- Closes the outer side of a robot's lower arm, over the key holes for its conduit clips at z = 260 and 425. It carries no load, and needn't be watertight.
- Datum: the arm's centreline, with z along it from the shoulder axis. Depth is counted outward from the robot's mid-plane, which holds the J1 axis; the arm lies wholly to one side of it.
- Seats: a machined flat at depth 243 up to z = 279, and two bosses at depth 210 round the upper threads. Between them the arm's cast face slopes; the cover clears it by 1 mm if it bends at z = 285 and 480.
- Threads: M5 at ±61 mm, z = 133, and at ±47 mm, z = 517.
- A 42 mm conduit comes in under the lower end and goes out past the upper end. It sways as the joints turn, and mustn't rub on an edge.
- Coolant splash; fitters handle it bare-handed.
- 400 a year.

Two shallow bends let one sheet follow the arm's step of 33 mm over 195, a lean of about 10°. Aluminium 5052-H32 bends without cracking, doesn't rust, and at 3 mm is stiff enough to be held by its four corner screws alone. It is laser cut, so the odd outline costs nothing extra.

The conduit needs room at both ends, so each has a deep notch that widens toward the edge. The lower one is 94 mm deep and opens from 64 to 100 mm; the upper is 65 mm deep and opens from 42 to 74. Their inner corners are rounded to 15 mm.

Both bends lie between the upper and lower screws, and their errors add up along the sheet. The holes are therefore 5.8 mm, not 5.5. All edges are broken on both sides, for the conduit and for hands, before painting.

The part in OpenSCAD (millimetres):

```openscad
// Arm cover. Depth runs toward -y, from the robot's mid-plane at y = 0.

$fn = 96;
eps = 0.01;

ARM_COVER_Y = [-243, -210];
ARM_COVER_BENDS = [285, 480];
ARM_COVER_T = 3;
ARM_COVER = [[50, 118, 4], [70, 118, 6], [70, 285, 0], [57, 480, 0], [57, 535, 6], [37, 535, 4], [21, 470, 15]];  // right half, from the lower notch
ARM_COVER_NOTCH = [32, 212, 15];
ARM_COVER_HOLE = 5.8;  // ISO 273 coarse, since two bends lie between its screws
ARM_COVER_BOLTS = [[61, 133], [47, 517]];  // x, z

low = ARM_COVER_Y[0] - ARM_COVER_T / 2;
high = ARM_COVER_Y[1] - ARM_COVER_T / 2;
bend_radius = 1.5 * ARM_COVER_T;  // at mid-thickness
bend_angle = atan((high - low) / (ARM_COVER_BENDS[1] - ARM_COVER_BENDS[0]));

function unit(v) = v / norm(v);
function reversed(list) = [for (i = [len(list) - 1 : -1 : 0]) list[i]];

// Points on an arc about c, from angle start through a signed turn
function arc(c, r, start, turn) =
    let (n = max(4, ceil($fn * abs(turn) / 360)))
    [for (i = [0 : n]) c + r * [cos(start + turn * i / n), sin(start + turn * i / n)]];

// The arc that rounds corner p between its neighbours a and b
function fillet(a, p, b, r) =
    let (
        u = unit(a - p),
        v = unit(b - p),
        half = acos(u * v) / 2,
        c = p + unit(u + v) * r / sin(half),
        from = p + u * r / tan(half) - c
    )
    arc(c, r, atan2(from[1], from[0]), sign(cross(v, u)) * (180 - 2 * half));

function both_sides(half) = concat(half, [for (c = reversed(half)) [-c[0], c[1], c[2]]]);

// A face within corners [x, y, radius]
module outline(corners) {
    n = len(corners);
    xy = [for (c = corners) [c[0], c[1]]];
    polygon([
        for (i = [0 : n - 1])
            each corners[i][2] == 0
                ? [xy[i]]
                : fillet(xy[(i + n - 1) % n], xy[i], xy[(i + 1) % n], corners[i][2])
    ]);
}

// One face of the bent sheet in y and z, at a distance s from mid-thickness
function sheet_face(s) =
    let (rise = bend_radius * tan(bend_angle / 2))
    concat(
        [[low + s, 100]],
        arc([low + bend_radius, ARM_COVER_BENDS[0] - rise], bend_radius - s, 180, -bend_angle),
        arc([high - bend_radius, ARM_COVER_BENDS[1] + rise], bend_radius + s, -bend_angle, bend_angle),
        [[high + s, 550]]
    );

module sheet() {
    rotate([90, 0, 90])
        linear_extrude(200, center = true)
            polygon(concat(sheet_face(-ARM_COVER_T / 2), reversed(sheet_face(ARM_COVER_T / 2))));
}

difference() {
    intersection() {
        sheet();
        rotate([90, 0, 0])
            linear_extrude(300)
                outline(both_sides(concat([ARM_COVER_NOTCH], ARM_COVER)));
    }
    for (i = [0, 1], side = [-1, 1])
        translate([side * ARM_COVER_BOLTS[i][0], ARM_COVER_Y[i] + eps, ARM_COVER_BOLTS[i][1]])
            rotate([90, 0, 0])
                cylinder(d = ARM_COVER_HOLE, h = ARM_COVER_T + 2 * eps);
}
```
